- Covers a motor's power receptacle in stock and in transit, and comes off by hand when the cable is fitted.
- Receptacle: a round threaded metal shell, 35 mm outside. Its rim stands 17.5 mm above a 40 mm square flange with four screw heads at its corners, which stand 3.2 mm high with their sealing washers.
- It must stay on when the box is shaken, keep dust and drips out, and go back on many times.
- Fingers may be oily or gloved.
- Nothing limits the height above the rim except the motor's overall room, some 20 mm away.
- 3,000 a year.

Holding on without a thread calls for something that stretches, so the cap is moulded in TPE.

Its bore is 34.4 mm near the roof, 0.6 mm tighter than the shell, and widens to 35.8 mm at the mouth so that it starts easily. That slope also lets it off the core. The skirt reaches 13 mm down the shell and stops 4.5 mm above the flange, clear of the screw heads.

The roof is 2 mm thick, with a dish 0.4 mm deep in its top. Round it runs a lip that brings the cap to 40 mm across, and on one side a tab, 8 mm wide, sticks out 3.3 mm beyond the lip. A gloved finger can catch the tab and peel the cap off from one edge, which takes less force than pulling it straight.

The part in build123d (millimetres):

```python
"""Power cap; z = 0 lies on the receptacle's rim, with the roof above it and the skirt below."""

from math import hypot
from build123d import *

POWER_RECEPTACLE = (40, 3.5, 31, 3.4, 35, 17.5, 30)  # YD32, four contacts
CAP_H, CAP_WALL, CAP_ROOF, CAP_LIP, CAP_TAB_W, CAP_TAB_L, CAP_GRIP = 15, 1.8, 2, 0.7, 8, 4, 0.6
DOWN = (Align.CENTER, Align.CENTER, Align.MAX)


def section(*corners, plane=Plane.XZ):
    """A closed outline through (x, y) or (x, y, radius); on the XZ plane these are radius and station of a turned piece."""
    with BuildSketch() as outline:
        Polygon(*[corner[:2] for corner in corners], align=None)
        for radius in sorted({corner[2] for corner in corners if len(corner) == 3}):
            places = [corner[:2] for corner in corners if corner[2:] == (radius,)]
            fillet([vertex for vertex in outline.vertices() if any(hypot(vertex.X - x, vertex.Y - y) < 0.001 for x, y in places)], radius)
    return plane * outline.sketch


shell = POWER_RECEPTACLE[4]

bore, outside, skirt = (shell - CAP_GRIP) / 2, shell / 2 + CAP_WALL, CAP_ROOF - CAP_H
with BuildPart() as cap:
    with BuildSketch():
        Circle(outside + CAP_LIP)
        with Locations((0, -outside)):
            RectangleRounded(CAP_TAB_W, 2 * CAP_TAB_L, 1)
    extrude(amount=CAP_ROOF)
    revolve(section((bore - 1, 1), (bore - 1, 0), (bore, 0, 0.5), (bore + 0.2, skirt + 1), (bore + 0.7, skirt), (outside - 0.25, skirt), (outside, 0, 0.5),
                    (outside + CAP_LIP, 0), (outside + CAP_LIP, 1)), Axis.Z)
    with Locations((0, 0, CAP_ROOF)):
        Cone(bore - 1.5, bore, 0.4, align=DOWN, mode=Mode.SUBTRACT)

result = cap.part
```
